- Joins the elbow reducer's output to the column that carries a robot's outer arm.
- Datum: the reducer's output face; depths run down.
- Reducer: flange Ø92, pilot Ø64 reaching to depth 12. Twelve M3 screws come down through it on Ø84, the first at 15°. An O-ring, 68 x 1.5, seals this face against grease.
- Column, from below: flange Ø95, spigot Ø71.9 x 7. Twelve M3 screws on Ø86, the first at 7.5°, and a 3 mm pin at 112.5° on the same circle.
- Between them sits an acetal bush, Ø72.1 x 10, pressed in; a cable tube runs in it.
- A slotted M5 screw at depth 11, facing −y, marks the elbow's zero.
- Loads: 56 N m of torque, 187 N m of tilting.
- 500 a year.

The reducer's screws enter from above, where the arm soon hides them. With a separate collar, the column can come off from below while the reducer stays sealed.

Three things share the bore, and they set the height: 12 mm of pilot, 10 of bush and 7 of spigot, with 1 mm between neighbours, make 31. The upper bore is Ø64. The lower is Ø72 and serves both bush and spigot, with a step at 18 mm from the lower face to stop the bush.

At 187 N m the worst column screw sees 4 x 187/(12 x 0.086) = 725 N. The M3 threads there are 6.5 mm deep in 6061. The upper ones are 10 mm deep.

It is turned from tube to Ø95, level with the column's flange, then drilled and tapped. The O-ring's groove is 1.15 mm deep, which squeezes the cord by 0.35 mm. A shallow Ø10 spot seats the zero screw.

CAD program (CadQuery, mm):

```python
"""Elbow collar. z = 0 is its lower face, on the column's flange, and z runs up; the reducer's face, the brief's datum, is at z = 31."""

import math
import cadquery as cq

LEAD = 0.5  # lead-in chamfer
COLUMN_PIN = (3, 8, 112.5)
PLUG_D = 10
COLLAR_PLUG_Z = 20
COLLAR_D, COLLAR_H, COLLAR_STEP_BORE, COLLAR_STEP = 95, 31, 72, 18
COLUMN_SCREW_R = 43
COLUMN_SCREW_ANGLE = 7.5  # the first of the twelve
O_RING_BORE, O_RING_CORD, O_RING_GROOVE_W, O_RING_GROOVE = 68, 1.5, 2.1, 1.15
O_RING_GROOVE_R = (O_RING_BORE + O_RING_CORD - O_RING_GROOVE_W) / 2
G20_SCREW_R = 42
G20_OUT = 64
PITCH = {3: 0.5, 4: 0.7, 5: 0.8, 6: 1}
POINT = math.tan(math.radians(20))  # height of a 140 degree drill point, for each mm of radius


def blind_hole(d, depth, core, drilled, counterbore=None):
    """The cutter of a blind hole, with its mouth at the origin and its point down."""
    r, core_r = d / 2, core / 2
    mouth = [(0, 0.2), (r, 0.2)]
    if counterbore:
        head_r, sunk = counterbore[0] / 2, counterbore[1]
        mouth = [(0, 2), (head_r, 2), (head_r, -sunk), (r, -sunk)]
    floor = [(r, -depth), (core_r, -depth), (core_r, -drilled), (0, -drilled - core_r * POINT)]
    return cq.Workplane("XZ").polyline(mouth + floor).close().revolve(360, (0, 0, 0), (0, 1, 0))


def tapped_hole(d, depth, counterbore=None):
    """d and depth are the thread's."""
    return blind_hole(d, depth, round(d - PITCH[d], 1), depth + 2.2 * PITCH[d], counterbore)


def pin_hole(pin):
    d, length, _ = pin
    depth = length / 2 + 1
    return blind_hole(d, depth, d - 0.2, depth + 1.2)


def ring(tool, r, start, z=0):
    """Twelve like cutters about z."""
    return (
        cq.Workplane("XY", origin=(0, 0, z))
        .polarArray(r, start, 360, 12)
        .eachpoint(lambda loc: tool.val().moved(loc), True)
    )


step_r, outer_r, inner_r = COLLAR_STEP_BORE / 2, COLLAR_D / 2, G20_OUT / 2

collar = (
    cq.Workplane("XZ")
    .polyline([
        (step_r, LEAD), (step_r + LEAD, 0),
        (outer_r - 0.3, 0), (outer_r, 0.3),
        (outer_r, COLLAR_H - LEAD), (outer_r - LEAD, COLLAR_H),
        (inner_r + LEAD, COLLAR_H), (inner_r, COLLAR_H - LEAD),
        (inner_r, COLLAR_STEP + LEAD), (inner_r + LEAD, COLLAR_STEP),
        (step_r, COLLAR_STEP),
    ])
    .close()
    .revolve(360, (0, 0, 0), (0, 1, 0))
)

o_ring_groove = (
    cq.Workplane("XY", origin=(0, 0, COLLAR_H))
    .circle(O_RING_GROOVE_R + O_RING_GROOVE_W)
    .circle(O_RING_GROOVE_R)
    .extrude(-O_RING_GROOVE)
)

gear_holes = ring(tapped_hole(3, 10), G20_SCREW_R, 15, COLLAR_H)
column_holes = ring(
    tapped_hole(3, 6.5).rotate((0, 0, 0), (1, 0, 0), 180), COLUMN_SCREW_R, COLUMN_SCREW_ANGLE
)
pin_angle = math.radians(COLUMN_PIN[2])
column_pin_hole = (
    pin_hole(COLUMN_PIN)
    .rotate((0, 0, 0), (1, 0, 0), 180)
    .translate((COLUMN_SCREW_R * math.cos(pin_angle), COLUMN_SCREW_R * math.sin(pin_angle), 0))
)
plug_hole = (
    tapped_hole(5, 8.5, counterbore=(PLUG_D, 1.2))
    .rotate((0, 0, 0), (1, 0, 0), 90)
    .translate((0, -COLLAR_D / 2, COLLAR_PLUG_Z))
)

result = (
    collar.cut(o_ring_groove)
    .cut(gear_holes)
    .cut(column_holes)
    .cut(column_pin_hole)
    .cut(plug_hole)
)
```
